- A section of a toy tool arm's barrel where children can attach their own pieces from two opposite sides.
- Datum: centre of its underside; z along the barrel.
- Below: four studs, 4.8 mm across and 1.7 mm high, at x and y ±4 mm.
- Above: a piece with a 4.78 mm bore on the axis, 1.8 mm deep, which must be held.
- Attachments: pins of 4.8 mm, entering along y from both ends at x ±4 mm. They reach 7.9 mm in, and their 6.0 mm collars sink 0.8 mm. Their slit tips have a lip of 5.3 mm. A 4.75 mm axle should pass right through.
- About 10 N to push in a pin.
- Made 50,000 times a year.

Pins from both ends need 2 x 7.9 mm, so the block is 17.0 mm long in y and the tips stay 1.2 mm apart. Two through holes of 4.9 mm lie at z 7.2, above a plate-like base with a tube that grips the four studs. Each end is counterbored 6.2 x 0.8 mm for the collars.

In so long a hole a pin's lip finds no edge to catch behind. The pin holds by the spring of its slit legs, which is weaker than a snap but lets an axle pass through.

Beside the holes the wall is about 1.3 mm, and only 0.6 at the counterbores, toward the outside as toward the slots. Small slots in the end faces thin the plastic between the holes. If they were only 2.8 mm deep, the 11.4 mm between them would stay solid, up to about 5 mm thick, and would be likely to sink or to hold voids. So they are 7.5 mm deep, with draft to free their long cores: 2.0 mm stay between their ends, and the block is about 3.3 mm at the thickest, where a slight sink mark may still show. They are 1.4 mm wide, as 2.0 would leave only 0.35 mm beside the counterbores. The upper edges are rounded by 3.7 mm to follow the holes, and one stud on top enters the next piece's bore.

ABS, injection moulded; two slides form holes and end faces. The base has a notch in two sides.

CAD program (build123d, mm):

```python
"""Pin block."""

from math import radians, sqrt, tan
from build123d import *

PITCH = 8.0
PLATE = 3.2
PLAY = 0.1  # each side of a piece stays this far inside the grid
ONE, TWO, FOUR = (n * PITCH - 2 * PLAY for n in (1, 2, 4))
WALL = 1.5
ROOF = 1.2
STUD_D, STUD_H = 4.8, 1.7
SEAT = STUD_D - 0.02  # what walls, tubes and pips leave for a stud at their mouth; their draft tightens it further in
TUBE_D, PIP_D = sqrt(2) * PITCH - SEAT, PITCH - SEAT
HOLE_D, SINK_D, SINK_H = 4.9, 6.2, 0.8  # pin hole and its counterbore
BOSS_D = 7.4  # round a cross hole or a pin hole
DRAFT = 0.6
SLOPE = tan(radians(DRAFT))
PIN_BLOCK_L, PIN_BLOCK_NOTCH = 17.0, (1.8, 2.0)
UP = (Align.CENTER, Align.CENTER, Align.MIN)
CUT = Mode.SUBTRACT


def rectangle(length, width, at=(0, 0), on=Plane.XY, corner=0):
    with BuildSketch(on) as outline:
        with Locations(at):
            RectangleRounded(length, width, corner) if corner else Rectangle(length, width)
    return outline.sketch


def circles(diameter, points=((0, 0),), on=Plane.XY):
    with BuildSketch(on) as outline:
        with Locations(*points):
            Circle(diameter / 2)
    return outline.sketch


def level(z):
    return Plane.XY.offset(z)


def studs(points, on, bore=0):
    with BuildPart() as stud:
        Cylinder(STUD_D / 2, STUD_H, align=UP)
        fillet(stud.edges().sort_by(Axis.Z)[-1], 0.2)
        if bore:
            Cylinder(bore / 2, STUD_H, align=UP, mode=CUT)
    add([on.location * Pos(point) * stud.part for point in points])


def tubes(points, height, diameter=TUBE_D, bore=SEAT):
    """What grips the studs from inside: a tube between four, a pip between two."""
    with Locations(*points):
        Cone(diameter / 2, diameter / 2 + height * SLOPE, height, align=UP)
        if bore:
            Cone(bore / 2, bore / 2 - height * SLOPE, height, align=UP, mode=CUT)


def hollow_block(length, height):
    """A plate, tile or brick, two studs wide and one or two long, without its studs."""
    extrude(rectangle(length, TWO), height, taper=DRAFT)
    extrude(rectangle(length - ONE + SEAT, PITCH + SEAT), height - ROOF, taper=DRAFT, mode=CUT)
    if length == TWO:
        tubes([(0, 0)], height - ROOF)
    else:
        tubes([(0, 0)], height - ROOF, PIP_D, 0)


middle = PLATE + PITCH / 2
with BuildPart() as block:
    hollow_block(TWO, PLATE)
    with BuildSketch(Plane.XZ) as outline:
        with Locations((0, PLATE)):
            Trapezoid(TWO - 2 * PLAY, PITCH, 90 - 2 * DRAFT, align=(Align.CENTER, Align.MIN))
        fillet(outline.vertices().group_by(Axis.Y)[-1], BOSS_D / 2)
    extrude(amount=PIN_BLOCK_L / 2, both=True)
    holes = [(x, middle) for x in (-PITCH / 2, PITCH / 2)]
    extrude(circles(HOLE_D, holes, Plane.XZ), TWO, both=True, mode=CUT)
    for way in (1, -1):
        end = Plane.XZ.offset(way * PIN_BLOCK_L / 2)
        extrude(circles(SINK_D, holes, end), -way * SINK_H, mode=CUT)
        for z in (-2.4, 2.4):
            extrude(rectangle(1.4, 1.4, (0, middle + z), end), -way * 7.5, taper=DRAFT, mode=CUT)  # nearly to the middle, against sink marks and voids
        extrude(rectangle(2 * WALL + 1, PIN_BLOCK_NOTCH[0], (way * TWO / 2, 0)), PIN_BLOCK_NOTCH[1], mode=CUT)
    studs([(0, 0)], level(PLATE + PITCH))

result = block.part
```
